This is the fixed half of the hinge for a vacuum chamber's door, which opens to the left. It also has to stop the door at 110°. Positions count from the pin's axis at mid-height: x toward the chamber, y to the rear.

- Chamber: upright face at x = 16, 222 mm high, from y = 66 to 96, with five M6 threads 46 mm apart at y = 81. They can be reached only from the left.
- Shut door: its edge lies at x = 16, from y = 6 to -24.
- Pin: 10 mm, in two bronze bushes, 12.04 mm outside and 20 long. The door's knuckles leave 222.2 mm between their washers.
- The hinge must be adjustable by 0.5 mm, because it is set with the door pumped down on its seal.
- Door: about 33 kg, centred 286 mm from the pin. A hand may pull 60 N at 530 mm against the stop.
- Wiped with alcohol; 20 a year.

The block carries the pin beside the chamber and catches the door's edge at full swing.

- **Form:** an L-shaped bar, 222 mm high. A 12 mm thick leg lies on the chamber, and the head round the pin reaches out to x = -20. Screws go in from the left, behind the head.
- **Stop:** the head's front left corner lies at x = -20, y = -9.75, exactly where the door's edge arrives at 110°. The hand's pull gives 60 x 530/15.5 = 2.1 kN there, spread along the block's height.
- **Clearance:** the door's edge passes 16 mm from the pin. A 6 mm radius on the front right corner keeps the block 2.9 mm clear of it; a sharp corner would leave 0.5.
- **Bushes:** one at each end of a 12 mm bore. The door's weight loads them with 33 x 9.81 x 286/202 = 460 N.
- **Adjustment:** 7 mm holes for M6 screws give 0.5 mm each way.

It is milled from 304, which needs no coating against alcohol. The long bore is gun-drilled.

The part in FreeCAD (millimetres):

```python
"""Hinge block. About the pin. Its front left corner stops the door's edge at full swing."""

from math import cos, radians, sin
import FreeCAD as App
import Part
from FreeCAD import Vector

CX = 306
DOOR_W = 540
HINGE_X = 20
KNUCKLE_R = 12
HINGE_MID = 222
DOOR_SWING = 110
HINGE_OFF = CX - DOOR_W / 2 - HINGE_X
DOOR_STOP_X = -20
HINGE_BUSH = 12
BLOCK_HOLE = 7  # coarse, so that the hinge is set with the door pumped down on its seat
BLOCK_SCREW_Y, BLOCK_SCREWS = 81, [46 * (k - 2) for k in range(5)]


def prism(points, z):
    outline = Part.makePolygon([Vector(x, y, z[0]) for x, y in points + points[:1]])
    return Part.Face(outline).extrude(Vector(0, 0, z[1] - z[0]))


BLOCK_FRONT, BLOCK_FACE, BLOCK_R = (DOOR_STOP_X * cos(radians(DOOR_SWING)) - HINGE_OFF) / sin(radians(DOOR_SWING)), 4, 6

high = (-HINGE_MID / 2, HINGE_MID / 2)
hinge = prism([(DOOR_STOP_X, BLOCK_FRONT), (KNUCKLE_R, BLOCK_FRONT), (KNUCKLE_R, 8), (HINGE_OFF, 8), (HINGE_OFF, BLOCK_SCREW_Y + 15), (BLOCK_FACE, BLOCK_SCREW_Y + 15), (BLOCK_FACE, 14), (DOOR_STOP_X, 14)], high)
corner = Vector(KNUCKLE_R, BLOCK_FRONT, 0)
hinge = hinge.makeFillet(BLOCK_R, [e for e in hinge.Edges if e.CenterOfMass.isEqual(corner, 1e-4)])

holes = [Part.makeCylinder(HINGE_BUSH / 2, HINGE_MID, Vector(0, 0, high[0]))]
for z in BLOCK_SCREWS:
    start = Vector(BLOCK_FACE, BLOCK_SCREW_Y, z)
    holes.append(Part.makeCylinder(BLOCK_HOLE / 2, HINGE_OFF - BLOCK_FACE, start, Vector(1, 0, 0)))
    holes.append(Part.makeCylinder(11 / 2, 6, start, Vector(1, 0, 0)))

result = hinge.cut(holes)
Part.show(result)
```
